Needed: the front member of a glazed lid for a tabletop box, 350 mm long. Its profile also sets that of the other three rails. Heights are from the rail's lower edge, depths from its outer face, and x from mid-length.

- A 2 mm glass pane has its underside 21.5 mm up and its edge 5.5 mm behind the outer face. It is bedded in silicone and must not be pinched.
- The top may be up to 35 mm high, but the rim should hide little of the window and let a cloth reach the glass.
- Side rails 9 mm thick meet the ends at 45 degrees.
- A metal clasp plate on the outside has two posts, 5 mm in diameter and 5.8 mm long, at x = ±11, 7.5 mm up. M2.5 screws, with heads 2.1 mm high on washers 8 mm wide and 0.8 mm thick, hold them from inside.
- The plate is pulled downward with up to 25 N.
- Wooden look; 20,000 a year.

Glass, clasp and corners all meet in this strip. It is MDF, 9 mm thick and 30 mm high, with a printed and varnished grain; the mitres stay bare for glue.

The groove runs through at 21.5 mm, 2.5 mm wide and 4.5 mm deep. The pane enters 3.5 mm, with 1 mm of room beyond its edge and 0.5 mm in thickness for silicone. Half of the rail's thickness remains behind the groove.

The top slopes inward at 15 degrees, from 30 mm to 27.7 mm. At the inner edge the rim therefore stands only 4.2 mm above the glass, and 3.7 mm of MDF still covers the groove.

Two 5.1 mm holes locate the clasp posts. Recesses from inside, 8.5 mm wide and 3 mm deep, sink the washers and heads. The 6 mm of board left is 0.2 mm more than the post's length, so the washer grips the board before it meets the post.

The part in FreeCAD (millimetres):

```python
"""Front rail."""

from math import radians, tan

import FreeCAD as App
import Part
from FreeCAD import Vector

LENGTH = 350
BASE_H, LID_H = 45, 30
WALL, EASE = 9, 0.4
TOP_SLOPE, LIP = 15, 6  # the rails' tops slope in toward the pane, whose groove lies this far down
GLASS_T = 2
GROOVE_W, GROOVE_DEPTH = GLASS_T + 0.5, 4.5
GROOVE_Z = LID_H - LIP - GROOVE_W
POST_X = 11
POST_Y = 7.5
POST_HOLE = 5.1
RECESS_D = 8.5
RECESS_DEPTH = 3
RAIL_SECTION = [(0, EASE), (EASE, 0), (WALL, 0), (WALL, LID_H - (WALL - EASE) * tan(radians(TOP_SLOPE))), (EASE, LID_H), (0, LID_H - EASE)]


def prism(points, direction):
    """The closed outline through the points, extruded along direction."""
    return Part.Face(Part.makePolygon(points + points[:1])).extrude(direction)


def mitred(length, section, channel_z, channel_w, channel_depth):
    """A mitred strip with its outer face on y = 0 and a channel along its inner face."""
    plan = prism(
        [
            Vector(-length / 2, 0, 0),
            Vector(length / 2, 0, 0),
            Vector(length / 2 - WALL, WALL, 0),
            Vector(-length / 2 + WALL, WALL, 0),
        ],
        Vector(0, 0, BASE_H),
    )
    channel = Part.makeBox(
        length, 2 * channel_depth, channel_w, Vector(-length / 2, WALL - channel_depth, channel_z)
    )
    strip = prism([Vector(-length / 2, y, z) for y, z in section], Vector(length, 0, 0))
    return strip.common(plan).cut(channel)


def rail(length):
    return mitred(length, RAIL_SECTION, GROOVE_Z, GROOVE_W, GROOVE_DEPTH)


front = rail(LENGTH)

for x in (-POST_X, POST_X):
    top = Vector(x, WALL, POST_Y)
    hole = Part.makeCylinder(POST_HOLE / 2, WALL, top, Vector(0, -1, 0))
    recess = Part.makeCylinder(RECESS_D / 2, RECESS_DEPTH, top, Vector(0, -1, 0))
    front = front.cut(hole).cut(recess)

result = front.removeSplitter()
Part.show(result)
```
